A prosthetic thumb is swung by hand against friction, and each swing would turn the lock nut a little. This washer sits between the friction disc and the springs and must stop that.

From the pivot axis outward:
- The stud is 4.95 mm in diameter, with two flats 4.1 mm apart. They reach 1.1 mm up from the friction disc's face.
- The friction disc is laminate, 12 mm outside, 5.2 mm bore.
- A disc spring, 10 mm outside and 4.2 mm bore, rests its outer rim on the washer and presses with 890 N.
- The nearest wall is 7 mm from the axis.

The disc drags on the washer with up to 0.77 N m. Sweat gets in. We build 40 a year.

The washer has to turn with the stud, so that only its face toward the disc slides. Its hole is 5.2 mm round, cut off by two flats 4.3 mm apart, which leaves 0.2 mm over the stud's flats.

Once the stud has turned through that play, about 4° from the middle of it, the drag of 0.77 N m lands on the ends of its flats, 1.23 mm from the middle: some 310 N on each, over 1.1 mm of height. Soft steel would round off there, so I take 420 stainless and harden it after cutting.

A flat shape with a keyed hole is quickest by laser, with no tool to pay for. At 12 mm across it covers the whole friction disc and spreads 890 N over about 92 mm², just under 10 MPa on the laminate. 1.5 mm of thickness carries the spring's rim.

CAD program (FreeCAD, mm):

```python
"""Key washer."""

import math

import FreeCAD as App
import Part
from FreeCAD import Vector

TONGUE_W = 12
STUD_FLATS = 4.1
KEY_PLAY = 0.2
DISC_D = TONGUE_W
DISC_BORE = 5.2
WASHER_T = 1.5


def key_hole():
    r = DISC_BORE / 2
    y = (STUD_FLATS + KEY_PLAY) / 2
    x = math.sqrt(r**2 - y**2)
    edges = [
        Part.Arc(Vector(x, -y, 0), Vector(r, 0, 0), Vector(x, y, 0)).toShape(),
        Part.LineSegment(Vector(x, y, 0), Vector(-x, y, 0)).toShape(),
        Part.Arc(Vector(-x, y, 0), Vector(-r, 0, 0), Vector(-x, -y, 0)).toShape(),
        Part.LineSegment(Vector(-x, -y, 0), Vector(x, -y, 0)).toShape(),
    ]
    return Part.Face(Part.Wire(edges))


# turns with the stud, so that the swing doesn't work on the nut
washer = Part.makeCylinder(DISC_D / 2, WASHER_T)
washer = washer.cut(key_hole().extrude(Vector(0, 0, WASHER_T)))

result = washer
Part.show(result)
```
